A die carrier of about 0.3 t slides on two bronze shoes, and we need the piece between carrier and shoe. Heights count from the slideway: the shoe's top is at 20 mm and the carrier's underside at 130 mm. Two M8 screws, 20 mm apart along the travel, come up through the shoe into threads in the carrier; each is drawn to 12 kN. The shoe reaches sideways, so its 1.5 kN acts 52.5 mm to one side of the screws' line. At the end of the carrier's stroke, a fixed hot die comes within 44 mm of the screws' middle, measured along the travel. On the side to which the shoe reaches, the slideway's fixed cover comes within 24 mm of the screws' line. Yearly need: 40.

The height is settled: 130 - 20 = 110 mm. What remains is a section that stays pressed flat at both ends under an off-centre load.

The moment is 1,500 N x 52.5 mm = 79 N m. Against 24 kN of screw force it shifts the pressure by 3.3 mm. In a 40 mm square the joint stays shut up to 40 / 6 = 6.7 mm, so neither end opens. Bending stress is only about 7 MPa. The square also leaves 24 mm to the fixed die and 4 mm to the slideway's cover.

Square C45 bar is sawn and its ends are faced on the mill, since their squareness sets the shoe's. The two 9 mm holes are drilled from both ends, because 110 mm is twelve diameters deep and a drill from one side would wander.

CAD program (CadQuery, mm):

```python
"""Shoe leg. Its lower end is at z = 0, 20 mm above the slideway, and x runs along the travel.

AXIS_Z (the carrier's middle) and WAY_TOP (the slideway) are heights from the machine's deck.
"""

import cadquery as cq

AXIS_Z, PLATE_H = 730, 300
SHOE = (40, 90, 20)
SHOE_BOLT_PITCH = 20
WAY_TOP = 450
CLEAR = {3: 3.2, 4: 4.5, 5: 5.5, 6: 6.6, 8: 9, 10: 11, 12: 13.5, 16: 17.5, 20: 22, 24: 25}
SHOE_BOLTS = [(side * SHOE_BOLT_PITCH / 2, 0) for side in (-1, 1)]
SHOE_LEG_H = AXIS_Z - PLATE_H / 2 - SHOE[2] - WAY_TOP


def make_shoe_leg():
    return (
        cq.Workplane("XY")
        .rect(SHOE[0], SHOE[0])
        .extrude(SHOE_LEG_H)
        .faces(">Z")
        .workplane(origin=(0, 0, SHOE_LEG_H))
        .pushPoints(SHOE_BOLTS)
        .hole(CLEAR[8])
    )


result = make_shoe_leg()
```
